Needed: the upper shell of a toy sports coupe, with windscreen, side windows, roof and rear deck. When the car becomes a robot the shell is lifted off in one piece and rides on the robot's back.

Axes are x from the centre line, y forward from the rear axle and z above ground.

- A mock engine shows through the deck. Its plate spans x = ±13.05 and y = −28.25 to −11.35, with its top at z = 48.2 in front, falling 0.48 mm per mm to the rear.
- Two engine arms, 3 mm thick with top faces at z = 48, have 2.5 mm holes at x = ±17, y = 9. They carry the shell.
- The engine's tail passes under the deck with its top at z = 34.2. It has 2.5 mm holes at x = ±7.5, y = −33.5.
- A wing stands on the deck on two 4.6 mm bosses over those holes, ending at z = 35.9. Screws from below clamp tail, deck and wing together.
- Door panels stand at x = ±28.6, forward of y = −14.
- Behind the doors the shell comes down into a collar in the rear bumper. The collar's edge runs through z = 23 at x = 0, 24.6 at ±13.4, 35 at ±19.6 and 40.4 at ±29.4.
- The car may be 65 mm high.
- A child may press on the roof with 50 N.
- 200,000 a year.

Since the shell moves as one, I mould it as one, in ABS 1.4 mm thick. No seam then crosses the windows, which are sunk 0.3 mm, and the side panes within them 0.45 mm.

Beside the doors it stops at x = ±28.3, which leaves a gap of 0.3 mm. The crown rises to about 57 mm, and its curve stiffens it against the 50 N push.

The engine bay is a plain opening with 0.15 mm round the plate. Two bosses come down from the roof to z = 48, and screws through the engine's arms enter them from below, so no screw shows.

In the deck, two wells with a 4.9 mm bore take the wing's 4.6 mm bosses and locate it. Their floors, 1.7 mm thick, are clamped between wing and engine tail by the same screws.

Bosses, wells and openings all point along z, and the sides have draft, so the mould opens straight upward.

CAD program (CadQuery, mm):

```python
"""Roof."""

import math
import cadquery as cq

DRAFT = math.tan(math.radians(1))
PANEL = 1.4
FAR = 200
SCREW_L = 8
PILOT_D, CLEAR_D, BOSS_D, WELL_D, WELL_BORE = 1.8, 2.5, 4.6, 7.2, 4.9
RELIEF = 0.45
ROOF_ROWS = [
    (-50, (31, 24), (26, 25), (21.5, 26), (17.5, 27.4), (12, 30), (0, 30.6)),
    (-37, (31, 31.4), (26, 32), (21.5, 32.6), (17.5, 33.6), (12, 35.8), (0, 36.4)),
    (-24, (31, 40.8), (26, 41), (21.5, 41.2), (17.5, 41.8), (13, 43.1), (0, 43.7)),
    (-12, (31, 44.2), (26.3, 44.5), (22.5, 44.8), (17.7, 48.2), (13.4, 49.1), (0, 49.8)),
    (0, (31, 43.6), (28.3, 44), (25.3, 44.4), (19, 52), (13.7, 53.5), (0, 54.4)),
    (13, (33, 41), (30.5, 41.6), (28.3, 42.6), (20.6, 54.1), (15.3, 55.7), (0, 56.7)),
    (27, (34, 40), (31.5, 40.6), (29.5, 41.5), (21.8, 53.4), (17, 54.7), (0, 55.8)),
    (40, (35, 39.5), (32.5, 40), (30.5, 41), (24, 50.6), (19, 52), (0, 53.3)),
    (55, (36, 37), (33.5, 37.6), (31.5, 38.6), (26, 46), (21, 47.4), (0, 48.6))]
ROOF_BLENDS = [2, 1.5, 3, 3, 12]
SCREEN_ROWS = [(20, (38, 86), (20, 94), (0, 98)), (44, (38, 43), (20, 51), (0, 55)), (62, (38, 4.4), (20, 12.4), (0, 15.4))]
SCREEN_BLENDS = [8, 12]
TAIL_ROWS = [(22, (0, -48.6, 8), (14.6, -45, 2.5), (18.4, -30.4, 5)), (41, (0, -41.6, 8), (10.4, -40.4, 2.5), (17.6, -29, 5))]   # z, plan of the tail
TAIL_R = 1.5
ROOF_PLAN = [(28.3, -23.5, 2.5), (28.3, 44.5, 2.5), (14, 49.6, 30), (0, 51, 50)]
ROOF_RIM = [(FAR, 43), (-11, 43), (-11.6, 37.8), (-24, 37.7), (-33, 33.3), (-43, 28.6), (-49, 23.6), (-FAR, 23.6)]
TAIL_NOTCH = [(0, 27.6), (4.4, 25.6), (13.5, 29), (13.5, 15)]
SIDE_WINDOW = [(27.3, 38.5), (24.6, 30, 20), (22, 19, 30), (20.2, 7, 40), (18.9, -4.6, 0.6), (23.6, -4.8), (26.6, 14, 40)]
SIDE_PANE = [(26.7, 32), (25.3, 27.5, 10), (23, 18, 30), (21.3, 6, 40), (20.2, -3.2, 0.6), (23, -3.3), (26, 14, 40)]
QUARTER_LIGHT = [(18.7, -6.8, 0.4), (18.6, -10.6, 0.4), (22.4, -10.6), (22.6, -6.6)]
WINDSCREEN = [(0, 30.4, 50), (19.6, 28.8, 1), (26.6, 42.8, 1), (13.4, 48, 30), (0, 49.4, 50)]
ROOF_PANEL = [(0, -5.4), (13.2, -5.4), (14, 10, 60), (16, 28.2), (0, 29.6)]
ROOF_RAIL = [(14.4, -24), (14.4, -5, 60), (15.4, 10, 60), (17.6, 28), (18.3, 28), (16.1, 10, 60), (15.1, -5, 60), (15.1, -24)]
ROOF_NOTCH, ROOF_NUB = (8.6, -5.9, 10.8, -2.6), ((28.2, -20.2), 1.6, 37, 39.2)   # place, diameter, foot and top of a nub on the skirt
LINE, PANE = 0.3, 0.45                          # depth of windows and roof rails, and of the side panes
ENGINE_BAY = (-13.2, -28.4, 13.2, -11.2)
ENGINE_SCREW, ENGINE_SEAT, ENGINE_ARM_T = (17, 9), 45, 3   # two screws through the engine's arms into the roof; underside and thickness of the arms
WING_SCREW = (7.5, -33.5)
WING_SEAT = 35.9
DECK_SEAT = 34.2


def spot(axis, s, a, b):
    return cq.Vector(*{"y": (a, s, b), "z": (a, b, s)}[axis])


def both_sides(half):
    """A half outline, followed by its mirror image in a = 0."""
    return [*half, *((-p[0], *p[1:]) for p in reversed(half) if p[0])]


def corners(points):
    """For each corner: its place, the ways in and out, the step that sets it 1 mm inward, and the tangent of half its turn."""
    p = [cq.Vector(q[0], q[1]) for q in points]
    hand = math.copysign(1, sum(a.cross(b).z for a, b in zip(p, p[1:] + p[:1])))
    for before, here, after in zip(p[-1:] + p, p, p[1:] + p[:1]):
        u, v = (here - before).normalized(), (after - here).normalized()
        yield here, u, v, cq.Vector(0, 0, hand).cross(u + v) / (1 + u.dot(v)), hand * u.cross(v).z / (1 + u.dot(v))


def outline(z, points, inset=0):
    """A closed outline at height z through corners (a, b) or (a, b, radius), set in by inset."""
    ends, edges = [], []
    for point, (here, u, v, inward, turn) in zip(points, corners(points)):
        if abs(turn) < 1e-9:
            continue
        r = max(point[2] - math.copysign(1, turn) * inset, 0.1) if len(point) > 2 and point[2] else 0
        here = here + inward * inset + cq.Vector(0, 0, z)
        ends.append((here - u * (r * abs(turn)), here + v * (r * abs(turn)), u))
    for (start, end, way), (following, _, _) in zip(ends, ends[1:] + ends[:1]):
        if (end - start).Length > 1e-6:
            edges.append(cq.Edge.makeTangentArc(start, way, end))
        edges.append(cq.Edge.makeLine(end, following))
    return cq.Wire.assembleEdges(edges)


def prism(points, low, high):
    """An outline carried up from low to high."""
    return cq.Workplane(obj=cq.Solid.extrudeLinear(outline(low, points), [], cq.Vector(0, 0, high - low)))


def block(a0, b0, a1, b1, low, high):
    return cq.Workplane("XY").box(a1 - a0, b1 - b0, high - low, centered=False).translate((a0, b0, low))


def turned(centre, *profile):
    """A round body about centre, through (diameter, z)."""
    points = [(0, profile[0][1]), *((d / 2, z) for d, z in profile), (0, profile[-1][1])]
    return (
        cq.Workplane("XZ", origin=(*centre, 0))
        .polyline(points).close()
        .revolve(360, (0, 0, 0), (0, 1, 0))
    )


def cone(centre, d, start, end):
    """A boss or core pin that is d across at start and drafted toward end."""
    return turned(centre, (d, start), (d - 2 * DRAFT * abs(end - start), end))


def between(rows, s):
    """The points of a table of sections at station s, and how fast they move, on smooth curves through its rows."""
    k = min(max(sum(row[0] <= s for row in rows) - 1, 0), len(rows) - 2)
    chord = lambda i, j: (cq.Vector(rows[i + 1][j]) - cq.Vector(rows[i][j])) / (rows[i + 1][0] - rows[i][0])
    slope = lambda i, j: (chord(max(i - 1, 0), j) + chord(min(i, len(rows) - 2), j)) / 2
    h = rows[k + 1][0] - rows[k][0]
    t = (s - rows[k][0]) / h
    for j in range(1, len(rows[0])):
        p, q, c = slope(k, j), slope(k + 1, j), chord(k, j)
        u, v = c * 3 - p * 2 - q, p + q - c * 2
        yield cq.Vector(rows[k][j]) + (p + u * t + v * (t * t)) * (t * h), p + u * (2 * t) + v * (3 * t * t)


def hull(axis, rows, blends, back, wall=0, count=11):
    """A sculpted body, lofted through rows (s, point, point, ...) and their mirror image in a = 0. Each inner corner is
    blended over its length in blends; back closes the sections; wall sets the skin in (or out, if negative)."""
    rows = [(row[0], *both_sides(row[1:])) for row in rows]
    blends = [*blends, *blends[-2::-1]]
    sections = []
    for i in range(count):
        s = rows[0][0] + (rows[-1][0] - rows[0][0]) * i / (count - 1)
        points, rates = zip(*between(rows, s))
        skin, lengths = [], []
        for k, ((here, u, v, inward, turn), rate) in enumerate(zip(corners([*((p.x, p.y) for p in points), *back]), rates)):
            if k in (0, len(points) - 1):
                way = u if k else v
                inward = (inward - way * inward.dot(way)).normalized()
            else:
                lengths.append(max(blends[k - 1] - wall * turn, 0.3 * blends[k - 1]))
            place = here + inward * (wall * math.hypot(1, rate.dot(inward.normalized())))
            skin.append(spot(axis, s, place.x, place.y))
        edges, start = [], skin[0]
        for before, here, after, length in zip(skin, skin[1:], skin[2:], lengths):
            a, b = (here + (q - here) * (0.47 * math.tanh(length / 0.47 / (q - here).Length)) for q in (before, after))
            edges += [cq.Edge.makeLine(start, a), cq.Edge.makeBezier([a, here, b])]
            start = b
        rest = [start, skin[-1], *(spot(axis, s, *p) for p in back), skin[0]]
        edges += [cq.Edge.makeLine(p, q) for p, q in zip(rest, rest[1:])]
        sections.append(cq.Wire.assembleEdges(edges))
    return cq.Workplane(obj=cq.Solid.makeLoft(sections))


def tidy(body):
    """A body with its split faces and edges merged, or as it is if its sculpted edges don't join closely enough."""
    try:
        return body.clean()
    except Exception:
        return body


def rounded(body, r, where):
    """A body with a fillet on each crease whose middle satisfies where."""
    solid = body.solids().val()
    faces = solid.Faces()

    def crease(edge):
        middle = edge.positionAt(0.5)
        if not where(middle):
            return False
        normals = [face.normalAt(middle) for face in faces if any(edge.isSame(e) for e in face.Edges())]
        return math.degrees(normals[0].getAngle(normals[-1])) > 25

    return cq.Workplane(obj=solid.fillet(r, [edge for edge in solid.Edges() if crease(edge)]))


def pair(shape):
    return shape.union(shape.mirror("YZ"), clean=False)


def boss(centre, root, face, d=BOSS_D):
    """A boss that is d across at its face."""
    return turned(centre, (d + 1.2 * DRAFT * abs(face - root), root), (d, face))


def pilot(centre, mouth, end):
    """The drafted hole in which a screw cuts its thread."""
    return turned(centre, (PILOT_D + 0.8, mouth - 0.1), (PILOT_D + 0.05, mouth + 0.3), (PILOT_D + 0.05 - 1.2 * DRAFT * (end - mouth), end))


def roof_skin(wall):
    return hull("y", ROOF_ROWS, ROOF_BLENDS, [(-40, 15), (40, 15)], wall, count=17)


def screen_skin(wall):
    return hull("z", SCREEN_ROWS, SCREEN_BLENDS, [(-40, -60), (40, -60)], wall, count=5)


def roof_body(wall):
    (low, *wide), (high, *narrow) = TAIL_ROWS
    plans = [outline(z, both_sides([*tail, *ROOF_PLAN]), wall + DRAFT * (z - 37)) for z, tail in ((low, wide), (high, narrow), (61, narrow))]
    skin = tidy(roof_skin(wall).intersect(screen_skin(wall), clean=False))
    return tidy(skin.intersect(cq.Workplane(obj=cq.Solid.makeLoft(plans, True)), clean=False))


def under_roof():
    """What lies below the roof's rim."""
    rim = cq.Workplane("YZ").polyline([*ROOF_RIM, (-FAR, 0), (FAR, 0)]).close().extrude(FAR, both=True)
    notch = cq.Workplane("XZ", origin=(0, -40, 0)).polyline(both_sides(TAIL_NOTCH)).close().extrude(20)
    return rim.union(notch)


def wing_well():
    """Takes the wing's boss; the screw passes through its floor."""
    return turned(WING_SCREW, (CLEAR_D, 30), (CLEAR_D, WING_SEAT), (WELL_BORE, WING_SEAT), (WELL_BORE + 0.3, 44))


def make_roof():
    above = lambda points: prism(points, 43.5, 62)
    roof = rounded(roof_body(0), TAIL_R, lambda p: p.y < -12 and p.z > 23)

    panel = above(both_sides(ROOF_PANEL)).intersect(roof_skin(-RELIEF), clean=False).intersect(screen_skin(0.2), clean=False)
    roof = tidy(roof.union(panel, clean=False))
    windscreen = above(both_sides(WINDSCREEN)).cut(screen_skin(LINE), clean=False)
    roof = tidy(roof.cut(windscreen, clean=False))
    for points, depth in ((SIDE_WINDOW, LINE), (SIDE_PANE, PANE), (QUARTER_LIGHT, LINE), (ROOF_RAIL, LINE)):
        recess = prism(points, 40, 62).cut(roof_skin(depth), clean=False)
        roof = tidy(roof.cut(pair(recess), clean=False))
    roof = tidy(roof.union(pair(cone(*ROOF_NUB)), clean=False))

    roof = tidy(roof.cut(roof_body(PANEL), clean=False))
    roof = tidy(
        roof.cut(under_roof(), clean=False)
        .cut(block(*ENGINE_BAY, 30, 60), clean=False)
        .cut(pair(block(*ROOF_NOTCH, 45, 60)), clean=False)
    )

    arm_top = ENGINE_SEAT + ENGINE_ARM_T
    engine_boss = boss(ENGINE_SCREW, 58, arm_top).intersect(roof_skin(1), clean=False)
    wing_boss = boss(WING_SCREW, 42, DECK_SEAT, WELL_D).intersect(roof_skin(0.6), clean=False)
    roof = tidy(roof.union(pair(engine_boss), clean=False).union(pair(wing_boss), clean=False))
    return tidy(
        roof.cut(pair(pilot(ENGINE_SCREW, arm_top, ENGINE_SEAT + SCREW_L + 0.6)), clean=False)
        .cut(pair(wing_well()), clean=False)
    )


result = make_roof()
```
